- Each track roller in a valve actuator needs an end piece that keeps its inner race on the pin and guides the carriage sideways.
- Race: 12 mm bore, 18 mm outside, 15 mm long. The pin stops 2 mm short of the race's outer end.
- Track: a flat floor of hardened, greased steel, 1.1 mm beyond the end of the race. One of the two floors has a 10 mm slot along its middle.
- One of the pins also carries an 8 mm switch flag, which screws into its end through this piece.
- Sideways load: at worst the weight of the stem and all it carries, an estimated 47 N. Travel up to 76 mm each way, one million cycles.
- Room air, up to 60 °C.
- Six per actuator, 1,800 a year, all alike.

This piece may rub on a steel floor for up to 2 × 76 mm × 1,000,000 = 152 km, so it is made of acetal, which slides well on hardened steel. It is a plain round part, turned from rod.

The flange is 1 mm thick and leaves 0.1 mm to the track floor. That keeps the carriage centred without pinching it, and the race has nowhere to go. Over the floor's 10 mm slot, a 20 mm flange still bears on 123 mm². Even the full 47 N on one shoe is only 0.38 MPa.

A plug 12.08 mm across presses into the 12 mm race, so no screw or glue is needed. It is 1.8 mm long and stops just short of the pin, which lets the flange seat on the race. A small chamfer starts it into the bore. The 8.5 mm hole clears the flag, and having it in all six means that only one kind is stocked.

The model, in build123d:

```python
"""Side shoe."""

from build123d import *

SHOE_D, SHOE_T, SHOE_BORE, SHOE_PLUG = 20, 1, 8.5, (12.08, 1.8)  # keeps each race on and runs on the track's floor


def turned(outline):
    """A solid of revolution about z from its (z, r) outline."""
    with BuildPart() as solid:
        with BuildSketch(Plane.XZ):
            with BuildLine():
                Polyline((0, outline[0][0]), *[(r, z) for z, r in outline], (0, outline[-1][0]), close=True)
            make_face()
        revolve(axis=Axis.Z)
    return solid.part


def shoe_outline():
    d, length = SHOE_PLUG
    return [(-length, d / 2 - 0.2), (0.4 - length, d / 2), (0, d / 2), (0, SHOE_D / 2), (SHOE_T, SHOE_D / 2)]


with BuildPart() as shoe:
    add(turned(shoe_outline()))
    Hole(SHOE_BORE / 2)

result = shoe.part
```
